If a wall-climbing robot falls, this arm at its tail takes the pull of the safety line: 1,900 N straight astern, acting 6 mm above the arm's top through a swivel eye with an M6 shank 13 mm long, which also carries a 3 mm lock nut. Counted forward from the eye's axis, the tether's strain cord is clamped by an M6 screw at 24 mm, the arm passes an opening of 27.6 × 9.6 mm in the tail panel at 43 mm, and from 45 to 61 mm it lies between a block with two M5 threads, 14 mm apart at 53 mm, and a brace with matching 5.5 mm holes. It works outdoors, and 50 are needed a year.

The panel's opening allows an arm of 26 × 8 mm with 0.8 mm of room all round, so I check whether that is enough. The pull acts 10 mm above the arm's middle: 1,900 N × 10 mm = 19 N m. The weakest free section is at the strain screw, where 20 mm of width is left. Bending gives 89 MPa and tension 12 MPa, about 100 MPa in all, against a yield of some 270 MPa for 6061-T6.

Eight millimetres also gives the eye a full M6 thread, and its 13 mm shank still reaches through the lock nut. Round the eye the arm widens to a pad of 38 mm, which gives its collar a broad seat, and 8 mm fillets lead the pull into the neck.

The shape is flat, so it is laser-cut from plate, then drilled and tapped: two M6 threads, and two 5.5 mm holes for the screws that clamp it between block and brace. It is anodised against the weather.

The part in build123d (millimetres):

```python
"""Anchor arm. y points forward from the robot's middle, so the eye's axis, from which the brief counts, is at y = -292; z = 0 is the arm's underside."""

from build123d import *

PANEL_Y = -249
PANEL_T = 2
ANCHOR_RISER = 16
ANCHOR_SCREW_X = 7
ANCHOR_BACK = PANEL_Y + PANEL_T
ARM_T = 8
ARM_PAD_D = 38
ARM_NECK = 13
EYE_Y = -292
STRAIN_Y = -268
ARM_SCREW_Y = ANCHOR_BACK + ANCHOR_RISER / 2
CLEARANCE = {2: 2.4, 2.5: 2.9, 3: 3.4, 4: 4.5, 5: 5.5, 6: 6.6}
RIGHT = (1, 0, 0)
AHEAD = (0, 1, 0)
UP = (0, 0, 1)
ON_BASE = (Align.CENTER, Align.CENTER, Align.MIN)
CUT = Mode.SUBTRACT
SIDES = (1, -1)


def aim(point, way, across=None):
    """A place at point whose z points along way."""
    return Location(Plane(point, across or (AHEAD if abs(way[0]) > 0.5 else RIGHT), way))


def mirrored(half):
    """A symmetric outline from its right half."""
    return half + [(-u, *rest) for u, *rest in reversed(half)]


def outline(corners, plane=Plane.XY):
    """A sketch through corners (u, v) or (u, v, radius)."""
    with BuildSketch() as sketch:
        Polygon(*[corner[:2] for corner in corners], align=None)
        for u, v, *radius in corners:
            if radius:
                fillet(sketch.vertices().sort_by_distance((u, v, 0))[0], radius[0])
    return plane * sketch.sketch


def rod(points, way, d, length, mode=Mode.ADD):
    with Locations(*[aim(point, way) for point in points]):
        Cylinder(d / 2, length, align=ON_BASE, mode=mode)


def drill(points, way, d, depth):
    rod(points, way, d, depth, CUT)


def anchor_arm_sketch():
    with BuildSketch() as arm:
        add(outline(mirrored([(ARM_NECK, EYE_Y), (ARM_NECK, ANCHOR_BACK + ANCHOR_RISER, 3)])))
        with Locations((0, EYE_Y)):
            Circle(ARM_PAD_D / 2)
        fillet(arm.vertices().filter_by(lambda v: EYE_Y + 1 < v.Y < STRAIN_Y), 8)
    return arm.sketch


with BuildPart() as arm:
    extrude(anchor_arm_sketch(), ARM_T, UP)
    drill([(s * ANCHOR_SCREW_X, ARM_SCREW_Y, 0) for s in SIDES], UP, CLEARANCE[5], ARM_T)
    drill([(0, EYE_Y, 0), (0, STRAIN_Y, 0)], UP, 6, ARM_T)

result = arm.part
```
